Inside a control cabinet, a mounting panel with its equipment weighs about 14 kg and hangs on four points. At each point something must join it to the cabinet's back wall, which is steel sheet 1.5 mm thick, and hold the panel's back face 20 mm off the wall. The panel is 2 mm thick and is fixed from the front with an M6 x 16 screw, since nobody can reach behind it. No screw may show or bear on the outside of the cabinet. That comes to 160 a year.

Sheet of 1.5 mm is too thin to hold an M6 thread, so the thread goes into a solid boss that also sets the distance. It is a 20 mm length sawn from 25 mm round bar of S235, which welds to the cabinet's sheet.

The load is small: 14 kg on four bosses is 34 N each, and at 20 mm from the wall that makes 0.69 Nm. The 25 mm diameter spreads it over a wide ring of thin sheet, and leaves room for a weld well away from the thread.

The M6 thread runs right through, which is easier to tap than a blind hole. The screw uses 2 mm in the panel and enters the boss by 14 mm, so it ends 6 mm short of the wall.

The model, in OpenSCAD:

```openscad
// Panel boss.

$fn = 96;

PANEL_GAP = 20;
PANEL_BOSS_D = 25;
BORE_D = 6;
eps = 0.01;

difference() {
    cylinder(d = PANEL_BOSS_D, h = PANEL_GAP);
    translate([0, 0, -eps])
        cylinder(d = BORE_D, h = PANEL_GAP + 2 * eps);
}
```
